Design the middle layer of a raised floor tile over damp air. It is 36 mm thick, between a 0.5 mm steel sheet below and a 1.5 mm laminate above, both bonded on. The laminate's underside is a 598.4 mm square, and its edges lean inward by 4 degrees going down. A 0.5 mm plastic band, on 0.1 mm of hot melt, covers the sides of this layer and the laminate.

A cable grommet sits 6 mm right of the tile's centre and 61 mm behind it. From the grommet's centre, its skirt measures 215 x 153 mm outside with 5.5 mm corners. Pairs of ribs at 80 mm left and right reach 79.5 mm to front and back, and 6.25 mm to either side of those positions. Four 4.2 mm screws at ±120 and ±78.5 mm enter this layer by 14.5 mm.

The tile carries 3 kN on a 25 mm square, which this layer takes in shear and compression. It may weigh 11 kg. The yearly need is 20,000.

The mass limit picks the board. Over 0.32 m² and 36 mm, MDF at 750 kg/m³ weighs 8.7 kg, where calcium sulphate would weigh 17 kg.

The sides continue the laminate's 4 degree slope, so one cutter can size both layers after bonding. The board is therefore glued oversize and then drilled, routed and sized in one clamping.

The cutout is 218 x 156 mm with 7 mm corners, 1.5 mm clear of the skirt all round. Staying this close supports the grommet's flange near its inner edge. The ribs would strike the long sides by 1.5 mm, so four 22 mm round reliefs, centred 71.5 mm from the grommet's middle, let them through with about 0.8 mm to spare.

The screw pilots are 3 mm in diameter and 18 mm deep, 3.5 mm beyond the screw tips. Their centres lie about 12.5 mm from the cutout, which guards against splitting. The routed wall is sealed, because bare MDF swells in damp air.

The part in FreeCAD (millimetres):

```python
"""Core."""

from math import radians, tan

import FreeCAD as App
import Part
from FreeCAD import Vector

GRID, JOINT = 600, 0.2  # the joint keeps the tile free between its neighbours
TILE = GRID - JOINT
UNDERCUT = 4  # degrees, so that the tile lifts clear of its neighbours
CORE_T = 36
LAMINATE_T, BAND_T, GLUE = 1.5, 0.5, 0.1  # hot melt lies behind the band
SLOPE = tan(radians(UNDERCUT))
LAMINATE = TILE - 2 * (BAND_T + GLUE)
CORE = LAMINATE - 2 * LAMINATE_T * SLOPE
GROMMET_AT = (6, 61)
SCREW_PITCH = (240, 157)
PILOT_D = 3
PILOT_DEPTH = 18
WALL = 3
SKIRT_L, SKIRT_W, SKIRT_R = 209, 147, 2.5  # inside, at the top
CUTOUT_PLAY, RELIEF_D, RELIEF_PITCH = 1.5, 22, 143
CUTOUT_L, CUTOUT_W = (inside + 2 * (WALL + CUTOUT_PLAY) for inside in (SKIRT_L, SKIRT_W))
CUTOUT_R = SKIRT_R + WALL + CUTOUT_PLAY
RAIL_SCREW_PITCH = 160


def corners(dx, dy):
    """Four places round the middle of the grommet."""
    x, y = GROMMET_AT
    return [(x + i * dx / 2, y + j * dy / 2) for i in (-1, 1) for j in (-1, 1)]


def square(side, z):
    h = side / 2
    points = [(-h, -h), (h, -h), (h, h), (-h, h), (-h, -h)]
    return Part.makePolygon([Vector(x, y, z) for x, y in points])


SCREWS, RELIEFS = corners(*SCREW_PITCH), corners(RAIL_SCREW_PITCH, RELIEF_PITCH)
width = CORE
thickness = CORE_T
hole_d = PILOT_D
hole_depth = PILOT_DEPTH

bottom_width = width - 2 * thickness * SLOPE

cutout = Part.makeBox(
    CUTOUT_L,
    CUTOUT_W,
    thickness,
    Vector(GROMMET_AT[0] - CUTOUT_L / 2, GROMMET_AT[1] - CUTOUT_W / 2, 0),
)
upright = [e for e in cutout.Edges if e.BoundBox.ZLength > thickness / 2]
cutout = cutout.makeFillet(CUTOUT_R, upright)
reliefs = [Part.makeCylinder(RELIEF_D / 2, thickness, Vector(x, y, 0)) for x, y in RELIEFS]
holes = [
    Part.makeCylinder(hole_d / 2, hole_depth, Vector(x, y, thickness - hole_depth))
    for x, y in SCREWS
]

layer = Part.makeLoft([square(bottom_width, 0), square(width, thickness)], True, True)
layer = layer.cut(cutout.multiFuse(reliefs)).cut(Part.makeCompound(holes))

result = layer
Part.show(result)
```
